This plate closes the turning cage of a cycloidal robot reducer and carries the rear ends of four shafts. Measured from its outer face, 38 mm bearing cups, 11 mm wide, start at 6 mm on three axes at radius 42, 120° apart, and at 8 mm in the centre, each fitted from outside and pushing outwards on a 1 mm graded shim; a main bearing ring of 140 mm bore lies at 5.5–21.5 mm with a 1.5 mm spacer behind it; three carrier posts end at 20.5 mm, midway between the outer bores, each with two M10 threads at radius 53, ±10°, and a 10 mm dowel bore at radius 38. At peak 862 N m and part of 1,500 N m tilting cross to the posts and 7.8 kN thrust bears on the spacer, in grease, with nothing proud of the outer face, for 5,000 reducers a year.

The joint to the posts decides most of this plate. Six M10 screws of class 12.9, tightened to 40 kN, hold 6 x 40 x 0.15 x 53 = 1,900 N m by friction, leaving over half for tilting. Their counterbores are 11 mm deep, so the 10 mm heads sit 1 mm below the face, with 9.5 mm of iron under them.

The plate is ductile iron, sand cast and turned. A 152 mm rim, 4 mm high, gives the spacer its shoulder, and the 140 mm seat rises from it to the posts.

Each bearing bore has a circlip groove outside its shim, so the bearings can be fitted and set after the plate is screwed down. The centre groove lies 2 mm deeper than the others, which leaves 3 mm of wall beside each groove. The dowel holes are reamed through plate and posts together, and the bores are ground in line with the carrier's.

The part in CadQuery (millimetres):

```python
"""End plate."""

import math
import cadquery as cq

EDGE = 0.5  # usual chamfer
DEBURR = 0.3  # light chamfer
PAD_DEPTH = 1.5
PAD_CORNER = 2
MID_Z = 36  # plane between the discs
PACK = 29  # room for both discs
PACK_REAR_Z = MID_Z - PACK / 2
MAIN_BORE = 140
MAIN_W = 16  # inner ring
MAIN_SEAT_D = MAIN_BORE + 0.02  # k5
SPACER_T = 1.5  # ground in grades of 1.25 to 1.75, which set the preload
CRANKS = 3
CRANK_R = 42
CRANK_ANGLES = [90 + 360 / CRANKS * k for k in range(CRANKS)]
POST_ANGLES = [a - 180 / CRANKS for a in CRANK_ANGLES]
PLATE_D = 152
PLATE_T = 20.5
PLATE_RIM_Z = PACK_REAR_Z - MAIN_W - SPACER_T
SCREW_R = 53
SCREW_SPREAD = 10
SCREW_HOLE_D = 11
SCREW_SEAT_D = 17.5
SCREW_SEAT_Z = 11
DOWEL_R = 38
DOWEL_HOLE_D = 9.99  # 10 M7, reamed through plate and post together: never loose on m6, and an M6 screw draws the dowel with about 9.5 kN
PLATE_PAD = (14.5, 10)  # recessed field for the maker's mark
PLATE_PAD_R = 33
PLATE_PAD_ANGLE = 290
TAPER_OD = 38
TAPER_T = 14
CUP_SEAT_D = TAPER_OD  # K6, a push fit: the cups slide up to their circlips under the preload
SHIM_T = 1  # ground in grades of 0.7 to 1.3; picked last and from outside, for 0.02 of preload
BORE_CLIP_T = 1.5  # DIN 472 38 x 1.5
BORE_GROOVE_D = 40
BORE_GROOVE_W = 1.6
WASHER_T = 1.5
REAR_CUP_Z = PACK_REAR_Z - WASHER_T - TAPER_T
INPUT_CUP_Z = 8


def polar(radius, angle):
    return radius * math.cos(math.radians(angle)), radius * math.sin(math.radians(angle))


CRANK_SPOTS = [polar(CRANK_R, a) for a in CRANK_ANGLES]
SCREW_SPOTS = [polar(SCREW_R, a + side * SCREW_SPREAD) for a in POST_ANGLES for side in (-1, 1)]
DOWEL_SPOTS = [polar(DOWEL_R, a) for a in POST_ANGLES]


def turned(*points):
    """Round piece about Z, from the (diameter, height) corners of its half section."""
    return (
        cq.Workplane("XZ")
        .polyline([(d / 2, z) for d, z in points])
        .close()
        .revolve(360, (0, 0, 0), (0, 1, 0))
    )


def bearing_bore(z0, z1, groove_z):
    """Seat of a taper bearing's cup through a wall, with its circlip groove and lead-ins."""
    return turned((0, z0), (CUP_SEAT_D + 2 * EDGE, z0), (CUP_SEAT_D, z0 + EDGE), (CUP_SEAT_D, groove_z), (BORE_GROOVE_D, groove_z),
                  (BORE_GROOVE_D, groove_z + BORE_GROOVE_W), (CUP_SEAT_D, groove_z + BORE_GROOVE_W), (CUP_SEAT_D, z1 - EDGE),
                  (CUP_SEAT_D + 2 * EDGE, z1), (0, z1))


def placed(tool, spots):
    """Copies of a tool at the given spots."""
    return cq.Workplane("XY").pushPoints(spots).eachpoint(lambda loc: tool.val().moved(loc))


plate = turned((0, 0), (PLATE_D - 2, 0), (PLATE_D, 1), (PLATE_D, PLATE_RIM_Z), (MAIN_SEAT_D, PLATE_RIM_Z),
               (MAIN_SEAT_D, PLATE_T - EDGE), (MAIN_SEAT_D - 2 * EDGE, PLATE_T), (0, PLATE_T))

crank_bore = bearing_bore(0, PLATE_T, REAR_CUP_Z - SHIM_T - BORE_CLIP_T)
input_bore = bearing_bore(0, PLATE_T, INPUT_CUP_Z - SHIM_T - BORE_CLIP_T)
screw_seat = turned((0, 0), (SCREW_SEAT_D + 2 * DEBURR, 0), (SCREW_SEAT_D, DEBURR), (SCREW_SEAT_D, SCREW_SEAT_Z),
                    (SCREW_HOLE_D, SCREW_SEAT_Z), (SCREW_HOLE_D, PLATE_T), (0, PLATE_T))
dowel_hole = turned((0, 0), (DOWEL_HOLE_D + 2 * EDGE, 0), (DOWEL_HOLE_D, EDGE), (DOWEL_HOLE_D, PLATE_T), (0, PLATE_T))
pad = (
    cq.Workplane("XY")
    .box(*PLATE_PAD, PAD_DEPTH, centered=(True, True, False))
    .edges("|Z")
    .fillet(PAD_CORNER)
    .translate((PLATE_PAD_R, 0, 0))
    .rotate((0, 0, 0), (0, 0, 1), PLATE_PAD_ANGLE)
)

result = (
    plate
    .cut(placed(crank_bore, CRANK_SPOTS))
    .cut(input_bore)
    .cut(placed(screw_seat, SCREW_SPOTS))
    .cut(placed(dowel_hole, DOWEL_SPOTS))
    .cut(pad)
)
```
